Please design the lid over the hydraulic unit of a floor jack. It keeps fingers and dirt out between two frame plates whose outer faces are 90 mm apart.

The datum is the axis of a 5 mm cross rod that sticks out 6 mm beyond each plate; staked lugs make it 6.4 mm wide lengthwise. The plates' top edges run straight between these points, with corners rounded to 40 mm (the last to 150 mm): 93 mm ahead and 24.5 up; 71 ahead and 22.5 up; 5 ahead and 6.5 up; 67 behind and 13.5 up. Each plate has an M3 thread 77 mm ahead and 13 mm up.

The lift arm needs the space beyond 86 mm ahead, and the pump's post the space beyond 30 mm behind. The lid carries no load except a hand or a dropped tool. It must come off for service with one small key. We build 20,000 a year.

With no real load, 1 mm DC01 sheet is enough, blanked, pressed, trimmed and pierced, then powder coated. The lid is a shallow hood, 90.4 mm wide inside, so it slips over the plates with 0.2 mm on each side. Its roof follows the plates' top edges 0.6 mm above them.

Two screws at the front are all I want to undo, so the rear hooks onto the cross rod. Each side has a slot that opens downward behind the rod's final place and then runs forward. The lid goes on 8.5 mm too far forward, drops over the rod and slides back, and the rod then lies in the closed end of the slot. The M3 screws pass through 3.4 mm holes and stop it from sliding out again.

A flat roof of 1 mm sheet would drum and dent, so two beads, 1.2 mm high, run along it 28 mm from the middle. The bends have an inside radius of 1 mm. At 1.5 mm the plates' square top edges, 0.2 mm from the sides and 0.6 mm under the roof, would bite about 0.1 mm into the bends; 1 mm clears them by about as much.

CAD program (CadQuery, mm):

```python
"""Cover. The cross rod's axis lies at x = 393, z = 102; ahead is -x, up is +z, and y = 0 is midway between the plates."""

import math

import cadquery as cq

PLATE_T = 5
PLATE_IN = 40
PLATE_OUT = PLATE_IN + PLATE_T
ROOF = [(322, 124.5, 40), (388, 108.5, 40)]  # the top edge under the cover
COVER_SCREW = (316, 115)
COVER_T, COVER_IN, COVER_BEND = 1, PLATE_OUT + 0.2, 1  # the bend clears the plates' square edges
COVER_ROOF = [(300, 127, 0), *[(x, z + 0.6, r) for x, z, r in ROOF], (430, 113.2, 0)]
COVER_SIDE = [(309.5, 135, 0), (308, 110.5, 3), (397, 94.5, 1), (397, 98, 1), (389.5, 99, 3), (389.5, 105.5, 3), (406, 105.5, 1), (406.5, 94.5, 1), (422.5, 95.5, 3), (421.5, 135, 0)]
BEAD_Y, BEAD_FROM, BEAD_TO, BEAD_R, BEAD_H = 28, 330, 404, 3, 1.2


def rounded(corners):
    """A polygon with a radius at each corner."""
    outline = cq.Wire.makePolygon([cq.Vector(x, 0, z) for x, z, _ in corners], close=True)
    for x, z, radius in corners:
        if radius:
            point = cq.Vector(x, 0, z)
            corner = min(outline.Vertices(), key=lambda v: (v.Center() - point).Length)
            outline = outline.fillet2D(radius, [corner])
    return outline


def prism(outline, half):
    """An outline in the XZ plane, extruded to both sides of it."""
    solid = cq.Solid.extrudeLinear(
        outline.translate(cq.Vector(0, -half, 0)), [], cq.Vector(0, 2 * half, 0)
    )
    return cq.Workplane(obj=solid)


def roof_bead(y, radius):
    """A round bar along the roof, with rounded ends."""
    (x1, z1, _), (x2, z2, bend), (x3, z3, _) = COVER_ROOF[1:]
    a = math.atan2(z2 - z1, x2 - x1)
    b = math.atan2(z3 - z2, x3 - x2)
    t = bend * math.tan((b - a) / 2)
    start_z = z2 + (BEAD_FROM - x2) * math.tan(a)
    end_z = z2 + (BEAD_TO - x2) * math.tan(b)
    drop = BEAD_H - BEAD_R
    path = (
        cq.Workplane("XZ", origin=(0, y, drop))
        .moveTo(BEAD_FROM, start_z)
        .lineTo(x2 - t * math.cos(a), z2 - t * math.sin(a))
        .tangentArcPoint((x2 + t * math.cos(b), z2 + t * math.sin(b)), relative=False)
        .lineTo(BEAD_TO, end_z)
    )
    section = cq.Plane(
        origin=(BEAD_FROM, y, start_z + drop),
        xDir=(0, 1, 0),
        normal=(math.cos(a), 0, math.sin(a)),
    )
    return (
        cq.Workplane(section)
        .circle(radius)
        .sweep(path)
        .faces("%PLANE")
        .edges()
        .fillet(radius - 0.5)
    )


def cover_form(grow):
    front, rear = COVER_ROOF[0][0], COVER_ROOF[-1][0]
    side = rounded([(front, 80, 0), *COVER_ROOF, (rear, 80, 0)])
    if grow:
        side = side.offset2D(grow, "intersection")[0]
    form = (
        prism(side, COVER_IN + grow)
        .edges()
        .filter(lambda e: abs(e.Center().y) > COVER_IN - 1 and e.Center().z > 105)
        .fillet(COVER_BEND + grow)
    )
    for y in (BEAD_Y, -BEAD_Y):
        form = form.union(roof_bead(y, BEAD_R + grow))
    return form


screw_hole = (
    cq.Workplane("XZ", origin=(0, 100, 0))
    .moveTo(*COVER_SCREW)
    .circle(3.4 / 2)
    .extrude(200)
)

cover = (
    cover_form(COVER_T)
    .cut(cover_form(0))
    .intersect(prism(rounded(COVER_SIDE), 50))
    .cut(screw_hole)
)

result = cover
```
